Close the open side of a wafer arm's second link, in high vacuum. The link is a tapered box, 39 mm radius at the wrist and 28 mm at the elbow, 200 mm apart.

Datum: wrist axis, elbow at x −200, with x and y as seen from inside the link. The rim has blind M3 threads, 6.5 mm deep, which take vented screws, at (35, 0), (−9.9, ±34.5), (−69.7, ±31.2), (−133.5, ±27.7) and (−193.3, ±24.4).

A turning hub of 40 mm comes out at the wrist. With the cover on, a fitter must still reach an M5 screw at the elbow axis with a 3 mm key, and at (−96.5, 13) an M4 screw with a pin hole 6 mm from it, which turns round it. The inside must pump out freely.

The blade turns 8.5 mm above the rim. Make 120 a year.

The cover is a flat lid, so it is laser-cut from 5052 sheet; the screw holes are drilled and countersunk in a jig. At 2.5 mm the sheet is thick enough to sink an M3 head, which takes about 1.7 mm, so the outside stays smooth and 6 mm clear of the blade.

The outline repeats the link's own. The threads lie 4 mm from the edge, so each countersink leaves about 0.6 mm of rim, the thinnest place on the part.

There are three openings. At the wrist, 41.5 mm leaves 0.75 mm round the turning hub. At (−96.5, 13), 16 mm uncovers the M4 screw and the whole circle of its pin hole. At the elbow, 8 mm admits the key. The same openings let the air out of the link, so it needs no further vents.

The model, in CadQuery:

```python
"""Forearm cover, drawn upside down: z = 0 is its countersunk outside, toward the blade, and the link lies on its +z side."""

import math
import cadquery as cq

CLEAR = {2: 2.4, 2.5: 2.9, 3: 3.4, 4: 4.5, 5: 5.5}
SINK = 2.24  # ISO 10642 head, in thread diameters
LINK = 200
ROOT_R = 39
TIP_R = 28
COVER_T = 2.5
SCREW_LINE = 4
HUB_FLANGE = 40
ROLLER_X = -100
ROLLER_Y = 13
THROW = 3.5
TENSIONER = (ROLLER_X + THROW, ROLLER_Y)
TAPER = math.asin((ROOT_R - TIP_R) / LINK)


def rim_point(x, side):
    """The place of a screw in a link's rim, abreast of x."""
    r = ROOT_R + (ROOT_R - TIP_R) * x / LINK - SCREW_LINE
    return (x - r * math.sin(TAPER), side * r * math.cos(TAPER))


COVER_BOLTS = [rim_point(x, s) for x in (-8, -68, -132, -192) for s in (-1, 1)] + [(ROOT_R - SCREW_LINE, 0)]


def from_below(z):
    return cq.Workplane(cq.Plane(origin=(0, 0, z), xDir=(1, 0, 0), normal=(0, 0, -1)))


def link_outline(z):
    big, small, s, c = ROOT_R, TIP_R, math.sin(TAPER), math.cos(TAPER)
    return (
        cq.Workplane("XY", origin=(0, 0, z))
        .moveTo(-big * s, -big * c)
        .threePointArc((big, 0), (-big * s, big * c))
        .lineTo(-LINK - small * s, small * c)
        .threePointArc((-LINK - small, 0), (-LINK - small * s, -small * c))
        .close()
    )


COVER_OPENING, TENSIONER_PORT, TIMING_PORT = HUB_FLANGE + 1.5, 16, 8  # through the ports the links are pumped out, and belts and blade are set with the covers on
FORE_OPENINGS = [((0, 0), COVER_OPENING), (TENSIONER, TENSIONER_PORT), ((-LINK, 0), TIMING_PORT)]

cover = link_outline(0).extrude(COVER_T)
for at, d in FORE_OPENINGS:
    cover = cover.cut(cq.Workplane("XY").moveTo(*at).circle(d / 2).extrude(COVER_T))

cover = (
    cover.copyWorkplane(from_below(0))
    .pushPoints([(x, -y) for x, y in COVER_BOLTS])
    .cskHole(CLEAR[3], SINK * 3, 90)
)

result = cover
```
